Two of these arms, joined by a tube, form the inner half of a scissor lift. Datum: the low roller's axis, with lengths along the arm.

- Pivots at 0, 295 and 590 mm. The end ones take pressed bushes of 32 mm; the middle one takes a 32 mm axle.
- The tube, 101.6 mm outside, is welded to the inner face at 210, 18 mm above the line of pivots. It carries 1.2 kN m of twist and must not be sealed shut.
- Side room: 22 mm from the inner face.
- The platform's underside is 26 mm above the top pivot.
- Worst load, at 18 degrees from level: 6 kN down at the top and 28 kN of level pull at the bottom.
- All bores must line up across both arms.
- 600 a year, in dust.

Bending peaks at the middle pivot: 6 kN x cos 18° x 295 mm is 1.7 kN m. There the arm is 70 mm deep and 20 thick, less the 32 bore, which gives about 115 MPa. The pull along the arm adds some 37 MPa, so S355 has room to spare.

Toward the ends the moment falls and the arm tapers. The top eye has a radius of 24, which keeps it under the platform. The bottom one has 28.

A round lobe carries the tube. It stands 8 mm outside it all round, as a land for the fillet weld, and blends into the arm with 40 mm radii. A 64 mm hole inside the tube's outline airs it.

The arms are laser cut from ground plate. They are bored in line only after both are welded to the tube.

The model, in FreeCAD:

```python
"""Inner arm."""

import math
import FreeCAD as App
import Part
from FreeCAD import Vector


def polar(r, angle, centre=(0, 0)):
    return Vector(centre[0] + r * math.cos(math.radians(angle)), centre[1] + r * math.sin(math.radians(angle)), 0)


BUSH_D = 32
BAR = 20
ARM = 590
TUBE_AT = (210, -18)
TUBE_D = 101.6


def bores(d, *points, t=BAR):
    cutters = []
    for x, y in points:
        cutters.append(Part.makeCylinder(d / 2, t, Vector(x, y, 0)))
        cutters.append(Part.makeCone(d / 2, (d + 1) / 2, 0.5, Vector(x, y, t - 0.5)))
    return cutters


def lever(start, middle, end):
    """The outline round eyes (place along x, radius)."""
    lower, upper = [], []
    for (a, ra), (b, rb) in ((start, middle), (middle, end)):
        angle = math.degrees(math.acos((ra - rb) / (b - a)))
        lower += [polar(ra, -angle, (a, 0)), polar(rb, -angle, (b, 0))]
        upper += [polar(ra, angle, (a, 0)), polar(rb, angle, (b, 0))]
    at, r = middle
    outline = [
        Part.LineSegment(lower[0], lower[1]),
        Part.Arc(lower[1], Vector(at, -r, 0), lower[2]),
        Part.LineSegment(lower[2], lower[3]),
        Part.Arc(lower[3], Vector(end[0] + end[1], 0, 0), upper[3]),
        Part.LineSegment(upper[3], upper[2]),
        Part.Arc(upper[2], Vector(at, r, 0), upper[1]),
        Part.LineSegment(upper[1], upper[0]),
        Part.Arc(upper[0], Vector(start[0] - start[1], 0, 0), lower[0]),
    ]
    return Part.Face(Part.Wire([curve.toShape() for curve in outline]))


ARM_EYES = [(0, 28), (ARM / 2, 35), (ARM, 24)]
INNER_ARM_HOLES = bores(BUSH_D, (0, 0), (ARM / 2, 0), (ARM, 0))


def make_inner_arm():
    """Drawn upside down, from the low roller's axis: -y is up. The lobe leaves a land for the tube's fillet weld, and its hole airs the tube."""
    lobe_r = TUBE_D / 2 + 8
    lobe = Part.makeCylinder(lobe_r, BAR, Vector(*TUBE_AT, 0))
    arm = lever(*ARM_EYES).extrude(Vector(0, 0, BAR)).fuse(lobe).removeSplitter()

    # The upright edges where the lobe meets the arm
    middle = Vector(*TUBE_AT, BAR / 2)
    corners = [
        e for e in arm.Edges
        if abs(e.BoundBox.ZLength - BAR) < 0.01
        and abs(e.CenterOfMass.distanceToPoint(middle) - lobe_r) < 0.01
    ]
    arm = arm.makeFillet(40, corners)

    for hole in [*INNER_ARM_HOLES, Part.makeCylinder(64 / 2, BAR, Vector(*TUBE_AT, 0))]:
        arm = arm.cut(hole)
    return arm


result = make_inner_arm()
Part.show(result)
```
